The sloping nose of an indoor robot needs a dark, glossy face that frames its lights and camera housing. Datum: the slope's lower edge on the centreline; y runs up the slope.
1. The slope is flat up to y = 184, then rolls over.
2. Its sides lie at about x = ±252 and its edges are rounded by 6 mm. The front corners are cut at 45°, 85 mm in plan on a slope of 21°.
3. An upright neck passes through: its opening is 392 mm wide and starts at y = 111, with front corners running from x = ±144 there to x = ±196 at y = 148.
4. Two oblong light lenses, 126 × 20 mm, are centred at (±187, 59), turned 47° to follow the corners.
5. The camera housing stands on this face, with 2.9 mm screws at (±28, 80) and leads through a 30 mm hole at (0, 76).
6. It is wiped with a damp cloth and carries no load. 150 a year.

The whole seat is flat, so a flat sheet will do: 2 mm black acrylic, laser-cut and bonded on. The laser leaves a clean edge on acrylic, and the gloss is there without paint.

The outline stays where the slope is flat. It ends at y = 184, just before the surface rolls over, and at x = ±245, just inside the rounded edges. The front edge starts 7.5 mm up the slope, and the corners follow the cut nose with 28 mm radii. At the back the sheet forms a U whose inner edge follows the neck's opening.

The two light slots are 126.5 × 20.5 mm, so each lens has 0.25 mm all round and the fascia frames it. The 3.4 mm screw holes and the 30 mm lead hole lie under the camera housing. Its screws pass through and clamp the sheet there as well.

CAD program (CadQuery, mm):

```python
"""Fascia."""

import math
import cadquery as cq

CLEAR = {2.2: 2.6, 2.9: 3.4, 3: 3.4, 4: 4.5, 5: 5.5, 6: 6.6, 8: 9}
BODY_L, BODY_W, BODY_Y = 835, 508, 15
CORNER, CORNER_R = 85, 35
SLOPE = 21
FASCIA_T, FASCIA_EDGE, FASCIA_L = 2, 7, 184
LIGHT_AT = (187, 59)
LIGHT_TURN = 47
LIGHT_L = 126
LIGHT_W = 20
POD_SCREWS, POD_LEAD, POD_LEAD_D = ((-28, 80), (28, 80)), (0, 76), 30
NECK_W = 390
NECK_L = 646
NECK_Y = 25
NECK_CORNER = (52, 35)
NECK_GAP = 1


def cos(angle):
    return math.cos(math.radians(angle))


def mirrored(half):
    """A whole outline from its half at +x."""
    return [*half, *((-x, y) for x, y in reversed(half) if x)]


LIGHTS = [(side * LIGHT_AT[0], LIGHT_AT[1], side * LIGHT_TURN) for side in (1, -1)]


def up_slope(y):
    return (y + BODY_L / 2) / cos(SLOPE)


x, front = BODY_W / 2 - FASCIA_EDGE - 2, FASCIA_EDGE - BODY_L / 2
cut = CORNER - 0.6 * FASCIA_EDGE
neck_x, neck_y = NECK_W / 2 + NECK_GAP, NECK_Y - BODY_Y - NECK_L / 2 - NECK_GAP
fascia = (
    cq.Workplane("XY")
    .polyline(mirrored([(x - cut, up_slope(front)), (x, up_slope(front + cut)), (x, FASCIA_L), (neck_x, FASCIA_L),
                        (neck_x, up_slope(neck_y + NECK_CORNER[1])), (neck_x - NECK_CORNER[0], up_slope(neck_y))]))
    .close()
    .extrude(FASCIA_T)
    .edges("|Z")
    .filter(lambda e: e.Center().y < up_slope(neck_y) - 1)
    .fillet(CORNER_R - FASCIA_EDGE)
)
for light_x, light_y, turn in LIGHTS:
    fascia = fascia.cut(
        cq.Workplane("XY")
        .center(light_x, light_y)
        .slot2D(LIGHT_L + 0.5, LIGHT_W + 0.5, turn)
        .extrude(FASCIA_T)
    )
fascia = fascia.cut(
    cq.Workplane("XY")
    .pushPoints(POD_SCREWS)
    .circle(CLEAR[2.9] / 2)
    .extrude(FASCIA_T)
)
fascia = fascia.cut(
    cq.Workplane("XY")
    .center(*POD_LEAD)
    .circle(POD_LEAD_D / 2)
    .extrude(FASCIA_T)
)

result = fascia
```
